Six of these hold two steel plates apart in the base of a wheeled robot, and much of the weight above passes through them. The lower plate is 4 mm thick with its top at z = 0. The upper one is 3 mm thick with its underside at z = 107. Both have 6.6 mm holes on the post's axis.

An M6 screw comes from below and another from above, and each reaches 12 mm past its plate into your part. Each is tightened to about 6 kN. When somebody pushes the robot backwards, a rear post also takes about 190 N of compression.

The nearest neighbour stands 8 mm from the axis. The space is damp after mopping. Yearly need: 1,800.

The length is given by the plates: 107 mm. The diameter follows from the seat under each plate. With a 0.4 mm chamfer, a 12 mm bar leaves a ring from 6.6 to 11.2 mm, or 64 mm², so a 6 kN screw presses on it with 94 MPa. A 10 mm bar would leave 32 mm² and twice the pressure. At 6 mm from the axis, the post clears its neighbour by 2 mm.

The extra 190 N hardly counts: on the 85 mm² beside the thread it is 2 MPa.

Both ends are tapped M6 to 16 mm, so a screw that enters 12 mm never bottoms. The drill goes 3 mm deeper for the tap.

At 1,800 a year, machining time matters more than strength. I take drawn free-cutting steel, cut to length and tapped, with the bar's own surface left as it is. Zinc plating protects it from the damp.

CAD program (CadQuery, mm):

```python
"""Base post."""

import cadquery as cq

TAP_DRILL = {3: 2.5, 4: 3.3, 5: 4.2, 6: 5}
SLOT_LOW = 135
BASE_T = 4
BASE_Z, FLOOR_Z = 25, SLOT_LOW + 1  # undersides
BASE_TOP = BASE_Z + BASE_T
PILLAR_CHAMFER = 0.4
POST_D = 12
POST_THREAD = 16


def pillar(d, length, thread, depth):
    """A round bar with a tapped hole in each end."""
    bar = cq.Workplane("XY").circle(d / 2).extrude(length).edges("%CIRCLE").chamfer(PILLAR_CHAMFER)
    for end in ("<Z", ">Z"):
        bar = bar.faces(end).workplane().cboreHole(TAP_DRILL[thread], thread, depth, depth + 3)
    return bar


result = pillar(POST_D, FLOOR_Z - BASE_TOP, 6, POST_THREAD)
```
